The fixed pole of a DC solenoid, which also holds the magnet in its housing.

- Datum: the housing's flat seat; the armature lies on the minus side.
- A 40 mm bore in the seat centres the core. A fixed nose, M27 × 1.5, comes through it and ends at −10 mm; the core is tightened on this nose.
- The magnet's pot, 110 mm outside and 96 inside, must be pressed onto the core with its rim at −18 mm.
- The coil begins at −26 mm and has a 40 mm bore. The armature, 39.9 mm in diameter, stops 2 mm before −42 mm.
- A 16 mm push rod and its spring, 24 mm outside, pass along the axis.
- The stopping armature pushes toward the seat with up to 5 kN.
- Trapped air must escape. 40 a year.

The core carries flux as well as force, so it is soft S235, turned in one piece without a joint in the magnetic path.

From the seat it steps down: a 39.9 mm pilot 4 mm long, a 110 mm disc 18 mm thick, a 96.07 mm step 8 mm long, and a 39.9 mm pole 16 mm long. The step is 0.07 mm larger than the pot's bore, which makes the press fit. The disc and step give far more section round the pole than its own section of 740 mm², so they don't throttle the flux.

A 25.5 mm bore lets the spring and rod through, and is also the core of the M27 thread, 17 mm deep. The armature's 5 kN presses the disc onto its seat and doesn't load the thread.

A 6 mm radial hole, 13 mm below the seat, lets the air out. It also takes the bar that tightens the magnet.

The model, in FreeCAD:

```python
"""Magnet core. z = 0 lies on the housing's seat, the pole points to -z."""

import math
import FreeCAD as App
import Part
from FreeCAD import Vector

PILOT_PLAY = 0.1
LEAD_IN = 0.5
PITCH = {3: 0.5, 4: 0.7, 5: 0.8, 6: 1, 8: 1.25, 10: 1.5, 12: 1.75, 14: 2, 16: 1.5, 20: 1.5, 20.955: 1.814, 27: 1.5}
MAGNET_SEAT = 72
NECK_PILOT = 40
NECK_NOSE_D = 27
MAGNET_D = 110
POT_BORE = 96
ARMATURE_D = 40
CORE_SPIGOT = 4
CORE_THREAD = 17
CORE_DISC = 18
CORE_STEP = 8
POLE_L = 16
VENT_AT = 13
TOMMY_D = 6
POLE_FACE = MAGNET_SEAT - CORE_DISC - CORE_STEP - POLE_L


def half_section(points):
    """The section of a turned piece, from (diameter, z)."""
    corners = [Vector(d / 2, 0, z) for d, z in points]
    return Part.Face(Part.makePolygon(corners + corners[:1]))


def hole(d, depth, origin, normal):
    """A drill for a hole that enters at origin, against the normal; it stands 1 mm proud."""
    return Part.makeCylinder(d / 2, depth + 1, origin + normal, -normal)


def turned(points):
    return half_section(points).revolve(Vector(0, 0, 0), Vector(0, 0, 1), 360)


def chamfered(d, z0, z1, size=LEAD_IN):
    """A diameter from z0 to z1, where it ends in a chamfer."""
    return [(d, z0), (d, z1 - math.copysign(size, z1 - z0)), (d - 2 * size, z1)]


PILOT_D = NECK_PILOT - PILOT_PLAY
CORE_ENDS = (chamfered(PILOT_D, 0, CORE_SPIGOT)[::-1],
             chamfered(ARMATURE_D - PILOT_PLAY, -CORE_DISC - CORE_STEP, POLE_FACE - MAGNET_SEAT)[::-1] + chamfered(POT_BORE + 0.07, -CORE_DISC, -CORE_DISC - CORE_STEP)[::-1])  # pressed into the pot
WELL_D = NECK_NOSE_D - PITCH[NECK_NOSE_D]
CORE_VENT = (Vector(MAGNET_D / 2, 0, -VENT_AT), Vector(1, 0, 0))

spigot, pole = CORE_ENDS
face = pole[0][1]
core = turned([(WELL_D, CORE_SPIGOT), *spigot, (MAGNET_D, 0), (MAGNET_D, -CORE_DISC), *pole[::-1], (WELL_D, face)])
core = core.cut(hole(NECK_NOSE_D, CORE_THREAD, Vector(0, 0, CORE_SPIGOT), Vector(0, 0, 1)))
core = core.cut(hole(TOMMY_D, MAGNET_D / 2, *CORE_VENT))  # lets out the air before the armature, and takes the bar that tightens the magnet

result = core.removeSplitter()
Part.show(result)
```
